Thirteen cables and air lines, in a bundle 56 mm across, pass up a fixed steel tube in a robot's base and twist by 180° each way as the robot turns. Something must keep them off the steel. The tube is 204 mm long and 70 mm outside; its bore is 62 mm, widening to 63 mm over the top 20 mm. A rubber disc that turns with the robot lies 14 mm above the tube's end and must not be touched. Temperatures run from 0 to 45 °C. The yearly need is 300.

The leads rub with every turn, so the sleeve is acetal, which is slippery and kind to cable jackets. It is turned from hollow bar: 216.5 mm long with a 57 mm bore, which leaves 0.5 mm round the bundle. The wall in the long part is only 2.3 mm.

The body is 61.6 mm outside and slides freely down the 62 mm bore. Only the top 18 mm, at 63.1 mm, is pressed into the 63 mm mouth, behind a 0.75 mm lead-in. A 69 mm collar rests on the tube's end and covers its steel edge. It rises 12.5 mm, so the leads are guarded to within 1.5 mm of the turning disc. The bore's ends are chamfered 0.8 mm.

Near 0 °C acetal shrinks about 63×20×98×10⁻⁶ = 0.12 mm more than steel, and the press goes slack. The collar still keeps the liner from dropping, but with the press alone nothing would then stop the leads from dragging it up 1.5 mm into the turning disc. So the pressed length has a groove in its middle, 2.8 mm wide and 1.5 mm deep, for a 60×2 mm O-ring. The ring stays squeezed by about 0.5 mm and grips the steel mouth in the cold too; 1.55 mm of wall stays under it.

The part in CadQuery (millimetres):

```python
"""J1 tube liner, upright as in the robot: the steel tube's lower end is at z = -6, its top end at z = 198."""

import cadquery as cq

GROOVES = {2: (1.5, 2.8), 3: (2.5, 4)}  # for O-rings, by cord: depth, width

# (diameter, z at its end) for each length, from z = start
start = -6
J1_TUBE_INSIDE = ((62, 178), (63, 198))
J1_LINER_OUTSIDE = (
    (J1_TUBE_INSIDE[0][0] - 0.4, J1_TUBE_INSIDE[0][1] + 2),
    (J1_TUBE_INSIDE[1][0] + 0.1, J1_TUBE_INSIDE[1][1]),
    (69, 210.5),
)
bore = 57
edge = 0.8

(d_body, z_body), (d_press, z_press), (d_head, end) = J1_LINER_OUTSIDE
r_body, r_press, r_head, r_bore = d_body / 2, d_press / 2, d_head / 2, bore / 2

liner = (
    cq.Workplane("XZ")
    .polyline([
        (r_bore + edge, start),
        (r_body - edge, start),
        (r_body, start + edge),
        (r_body, z_body),
        (r_press, z_body + r_press - r_body),
        (r_press, z_press),
        (r_head - edge, z_press),
        (r_head, z_press + edge),
        (r_head, end - edge),
        (r_head - edge, end),
        (r_bore + edge, end),
        (r_bore, end - edge),
        (r_bore, start + edge),
    ])
    .close()
    .revolve(360, (0, 0), (0, 1))
)

# the O-ring's groove
depth, width = GROOVES[2]
ring_z = z_press - 9  # amid the pressed length: it grips when the press goes slack in the cold
r = r_press - depth
groove = (
    cq.Workplane("XY", origin=(0, 0, ring_z - width / 2))
    .circle(r + 2)
    .circle(r)
    .extrude(width)
)

result = liner.cut(groove)
```
